- Turns the gripper of a bomb disposal robot and presents the tool flange ISO 9409-1-50-4-M6, with its 31.5 mm recess and 6 mm pin hole.
- Datum: lower face of the lower bearing; heights run upward.
- Two 6003 bearings (17 × 35 × 10) start at 0 and 24 mm, with a spacer between their inner rings. A thin M16 × 1.5 nut clamps them from above.
- Gearmotor shaft: 8 mm with a 3 mm key, 16 mm long, entering from above down to 30 mm. The motor's plate lies at 46 mm and has an 18 mm hole.
- The wrist's floor ends at -4.8 mm. A sensor in it, range 1.5 mm, looks down at radius 29.2 mm and must tell one half turn from the other.
- Load: 13 N m of bending, 11.5 N m of peak torque, 120 N of pull.
- Rain; 40 a year.

I make flange and shaft in one piece, so no joint can loosen under the load. Stainless 303 turns well and needs no coating on its bearing seats.

The 63 mm flange is 10 mm thick, with its back at -5.5 mm, 0.7 mm under the floor. A 22 mm shoulder carries the lower inner ring. The 17 mm seat ends at 33.5 mm, just short of the upper ring's face, so the nut clamps the ring and not the shaft. A relief lets the thread run out.

At the lower bearing, 13 N m on 17 mm with an 8 mm bore gives 28 MPa. The bearings, 24 mm apart, see about 540 N from it.

The bore runs right through, so the keyway can be broached. The key stands 1.2 mm out of the motor's shaft; at 11.5 N m it presses with about 150 MPa over its 16 mm.

For the sensor, a step 2.5 mm deep is milled round half the flange's back. There the gap grows to 3.2 mm, beyond its range.

CAD program (FreeCAD, mm):

```python
"""Roll shaft."""

import FreeCAD as App
import Part
from FreeCAD import Vector
from math import cos, degrees, pi, radians, sin

Z = Vector(0, 0, 1)
SIDES = (-1, 1)


def at_height(z, points):
    return [Vector(x, y, z) for x, y in points]


def ring(diameter, count=4, start=45, centre=(0, 0)):
    turns = [radians(start + 360 * k / count) for k in range(count)]
    return [(centre[0] + diameter / 2 * cos(a), centre[1] + diameter / 2 * sin(a)) for a in turns]


ROLL_BEARING = 10  # width of a 6003
ROLL_SPREAD = 24  # from one to the other
ROLL_NUT = ROLL_SPREAD + ROLL_BEARING
ROLL_TOP = 46
FLANGE_FACE = -15.5
FLANGE_THICK = 10
FLANGE_BACK = FLANGE_FACE + FLANGE_THICK
FLANGE_PCD = 50
FLANGE_RECESS = (31.5, 6)
FLANGE_PIN_D = 6
FLANGE_PIN = ring(FLANGE_PCD, 1, -45)
HOME_CAM = (29.2, 6.35, 2.5)  # radius, width and depth of a step round half the flange: the home sensor reads which way the gripper is turned
ROLL_BORE = 8
ROLL_NOSE = ROLL_TOP + 1.5
ROLL_KEYWAY = (3, 5.4)
# outside, inside, chamfer
ROLL_SHAFT = ([FLANGE_FACE, (63, FLANGE_BACK), (22, 0), (17, ROLL_NUT - 0.5), (16, ROLL_NUT + 11), (14, ROLL_NOSE)],
              [FLANGE_FACE, (FLANGE_RECESS[0], FLANGE_FACE + FLANGE_RECESS[1]), (ROLL_BORE, ROLL_NOSE)], 0.4)
# diameter, spots, depth
ROLL_SHAFT_HOLES = [(6, at_height(FLANGE_FACE, ring(FLANGE_PCD, start=0)), FLANGE_THICK),
                    (FLANGE_PIN_D + 0.02, at_height(FLANGE_FACE, FLANGE_PIN), FLANGE_THICK)]
ROLL_RELIEF = (13.6, ROLL_NUT - 0.5, 3)


def drill(shape, patterns):
    """Cuts hole patterns into the shape. A blind hole ends flat."""
    for size, spots, depth in patterns:
        for mouth in spots:
            shape = shape.cut(Part.makeCylinder(size / 2, depth, mouth, Z))
    return shape


def turned(points):
    """The (r, z) outline revolved about z."""
    corners = [Vector(r, 0, z) for r, z in points]
    face = Part.Face(Part.makePolygon(corners + corners[:1]))
    return face.revolve(Vector(0, 0, 0), Z, 360)


def stepped(steps, chamfer, outside):
    """The (r, z) corners of a stepped outline, with every edge that stands out chamfered."""
    way, z, points = (1 if outside else -1), steps[0], []
    radii = [d / 2 for d, _ in steps[1:]]
    for k, (r, (_, end)) in enumerate(zip(radii, steps[1:])):
        before, after = (min(chamfer, way * (r - radii[j]) / 2) if 0 <= j < len(radii) else chamfer for j in (k - 1, k + 1))
        before, after = (min(c, (end - z) / 3) for c in (before, after))
        points += [(r - way * before, z), (r, z + before)] if before > 0 else [(r, z)]
        points += [(r, end - after), (r - way * after, end)] if after > 0 else [(r, end)]
        z = end
    return points


def half_section(piece):
    """The outline that is revolved about z into a turned piece."""
    outside, inside, chamfer = piece
    return stepped(outside, chamfer, True) + stepped(inside, chamfer, False)[::-1]


def arc_slot(radius, width, start, z):
    """A round-ended slot about z, from the angle start to its mirror image across the y axis."""
    a = radians(start)

    def at(r, angle):
        return Vector(r * cos(angle), r * sin(angle), z)

    inner, outer = radius - width / 2, radius + width / 2
    right_tip = at(radius, a) + Vector(sin(a), -cos(a), 0) * (width / 2)
    left_tip = at(radius, pi - a) + Vector(-sin(a), -cos(a), 0) * (width / 2)
    arcs = [Part.Arc(at(outer, a), at(outer, pi / 2), at(outer, pi - a)),
            Part.Arc(at(outer, pi - a), left_tip, at(inner, pi - a)),
            Part.Arc(at(inner, pi - a), at(inner, pi / 2), at(inner, a)),
            Part.Arc(at(inner, a), right_tip, at(outer, a))]
    return Part.Face(Part.Wire([arc.toShape() for arc in arcs]))


HOME_CAM_START = degrees(HOME_CAM[1] / 2 / HOME_CAM[0])  # the middle of the step's round end


def make_roll_shaft():
    """Its flange takes the gripper; the motor's shaft and its DIN 6885 key enter the bore."""
    relief, start, width = ROLL_RELIEF
    key, key_top = ROLL_KEYWAY
    cam_r, cam_width, cam_depth = HOME_CAM
    shaft = turned(half_section(ROLL_SHAFT))
    shaft = shaft.cut(turned([(relief / 2, start), (relief, start), (relief, start + width), (relief / 2, start + width)]))
    shaft = shaft.cut(Part.makeBox(key_top, key, ROLL_NOSE - FLANGE_FACE, Vector(0, -key / 2, FLANGE_FACE)))

    cam = arc_slot(cam_r, cam_width, HOME_CAM_START, FLANGE_BACK).extrude(Vector(0, 0, -cam_depth))
    cam_end = cam_r * cos(radians(HOME_CAM_START))
    for end in SIDES:  # where the cutter runs out
        middle = end * (cam_end + cam_width / 2)
        corner = Vector(middle - cam_width / 2, 0, FLANGE_BACK - cam_depth)
        cam = cam.fuse(Part.makeBox(cam_width, cam_width, cam_depth, corner))
    shaft = shaft.cut(cam.removeSplitter())

    return drill(shaft, ROLL_SHAFT_HOLES).removeSplitter()


result = make_roll_shaft()
Part.show(result)
```
